Flat steel stays limit how far a bin's lids open. Each stay is 3 mm thick. It has a round hole at one end and a long slot at the other, both 14.4 mm wide. At each end it must swing freely, and slide in the slot, on a pivot that an M6 button-head screw (head 10.5 mm across) holds against a flat steel face.

Your part goes between screw and stay. The screw will be done up tight, and the stay must still move and must not slip off over the head. When somebody pushes an open lid too far, the stay pulls with 1.3 kN. The pivots are splashed with water and chlorine disinfectant and won't be greased. There are four to a cart, so 600 a year.

The screw's head is smaller than the slot, so the bush needs a flange of its own. It is 22 mm across and 2 mm thick, and laps the slot's edges by 3.8 mm on each side.

The spigot is 14 mm across, which leaves 0.4 mm of play in the 14.4 mm slot. It is 4 mm long, 1 mm more than the stay's thickness. The screw therefore clamps the bush hard on the steel face, while the stay stays loose. A 6.6 mm bore passes the M6 screw, and a 0.3 mm chamfer leads the spigot into the hole.

At 1.3 kN the stay presses on 14 × 3 mm with 31 MPa, which is low for a joint that moves only by hand. It is turned from 304 stainless bar, tumbled and passivated, since paint would wear off here.

The part in build123d (millimetres):

```python
"""Stay bush."""

from build123d import *

CLEAR = {3: 3.4, 4: 4.5, 5: 5.5, 6: 6.6, 8: 9}  # clearance holes
STAY_BUSH = (14, 4, 22, 2)


def turned(*profile):
    """Revolves a profile of (diameter, z) about z."""
    with BuildSketch(Plane.XZ) as half:
        Polygon(*[(d / 2, z) for d, z in profile], align=None)
    revolve(half.sketch, Axis.Z)


spigot, length, outer, thick = STAY_BUSH
with BuildPart() as bush:
    turned((CLEAR[6], 0), (spigot - 0.6, 0), (spigot, 0.3), (spigot, length), (outer, length), (outer, length + thick), (CLEAR[6], length + thick))

result = bush.part
```
